Each landing leg of a small cargo drone is a 16 mm tube that leans outward 17.5° from upright, and this part joins its top to the underside of a 3 mm plate. With the datum where the tube's axis meets that underside, the tube ends 7.5 mm short of it along the axis, and M3 screws come down through the plate 9 mm inboard and outboard and 10.5 mm fore and aft. A one-sided landing pushes up with 85 N at a skid 107 mm further out, a snagged skid pulls with 50 N, and the contractor must be able to change a tube with a hex key; 1,200 a year.

The landing load makes 85 × 107 = 9.1 N m at the plate. The flange bears on its outboard edge, 15 mm out, so the two inboard screws share 85 × (107 − 15)/24 = 326 N, which M3 threads in 6061-T6 aluminium carry easily.

I mill the barrel and bore along the tube's axis, then cut the mounting face at 17.5°. The plate needs no wedge, and the tube sits 20.5 mm deep against a solid floor.

The bore is 16.05 mm, a slide fit, so something has to grip. A 1.5 mm slit through the ear ends in a cut across half the barrel. That frees a band 10.5 mm high, which one M3 screw draws onto the tube. Without the cross cut, the stiff flange would hold the slit open. I expect far more than 50 N of grip at 0.4 N m, still to be tested. The slit is cut last, so that the ear is still solid when it is drilled.

The model, in CadQuery:

```python
"""Leg socket."""

import math
import cadquery as cq

SIDES = (1, -1)
M3_CLEAR = 3.2
HUB_Z = 350
SKID_D = 10
SLEEVE_D = 20
SKID_Z = SLEEVE_D / 2
STRUT_D = 16
STRUT_L = 344
SPLAY = 17.5
LEG_L = (HUB_Z - SKID_Z) / math.cos(math.radians(SPLAY))
SOCKET_FLOOR = SKID_D / 2 + STRUT_L - LEG_L
SOCKET_D, SOCKET_L, SOCKET_BORE, FLANGE_W, FLANGE_Z = 20, 28, STRUT_D + 0.05, 29, -8
SOCKET_SCREWS = [(sx * 9, sy * 10.5) for sx in SIDES for sy in SIDES]
EAR_W, EAR_OUT, SLIT_W, SLIT_L, PINCH_X, PINCH_Z = 11, 16.5, 1.5, 12, 12.5, -23.5


def socket_barrel():
    height = SOCKET_L + FLANGE_Z
    base = cq.Workplane("XY", origin=(0, 0, -SOCKET_L))
    ear = base.center(EAR_OUT / 2, 0).rect(EAR_OUT, EAR_W).extrude(height)
    barrel = base.circle(SOCKET_D / 2).extrude(height).union(ear)
    barrel = barrel.edges("|Z").edges(">X").fillet(1.5)
    return barrel.edges("|Z").edges("<X").fillet(3.2)


def socket_flange():
    return (
        cq.Workplane("XY", origin=(0, 0, FLANGE_Z))
        .center((EAR_OUT - FLANGE_W / 2) / 2, 0)
        .rect(EAR_OUT + FLANGE_W / 2, FLANGE_W)
        .extrude(-2 * FLANGE_Z)
        .edges("|Z")
        .fillet(4)
    )


def socket_face():
    """The face that lies on the lower plate; the strut runs down the piece's z axis."""
    c, s = math.cos(math.radians(SPLAY)), math.sin(math.radians(SPLAY))
    return cq.Plane(origin=(0, 0, 0), xDir=(c, 0, s), normal=(-s, 0, c))


def make_leg_socket():
    """The slit ends in a cut across half of the barrel. This frees a band, which the pinch screw, tightened to 0.4 N m, draws onto the strut."""
    face = cq.Workplane(socket_face())
    base = cq.Workplane("XY", origin=(0, 0, -SOCKET_L))
    pinch = cq.Workplane("XZ", origin=(PINCH_X, 0, PINCH_Z))

    above = face.rect(4 * SOCKET_D, 4 * SOCKET_D).extrude(SOCKET_L)
    bore = base.circle(SOCKET_BORE / 2).extrude(SOCKET_L + SOCKET_FLOOR)
    slit = base.box(2 * EAR_OUT, SLIT_W, SLIT_L, centered=(False, True, False))
    cross_slit = base.workplane(offset=SLIT_L - SLIT_W).box(
        2 * EAR_OUT, 2 * SOCKET_D, SLIT_W, centered=(False, True, False)
    )
    screws = face.pushPoints(SOCKET_SCREWS).circle(1.5).extrude(-14)

    return (
        socket_flange()
        .union(socket_barrel())
        .cut(above)
        .cut(bore)
        .cut(slit)
        .cut(cross_slit)
        .cut(pinch.circle(M3_CLEAR / 2).extrude(-EAR_W / 2))
        .cut(pinch.circle(1.5).extrude(EAR_W / 2))
        .cut(screws)
    )


result = make_leg_socket()
```
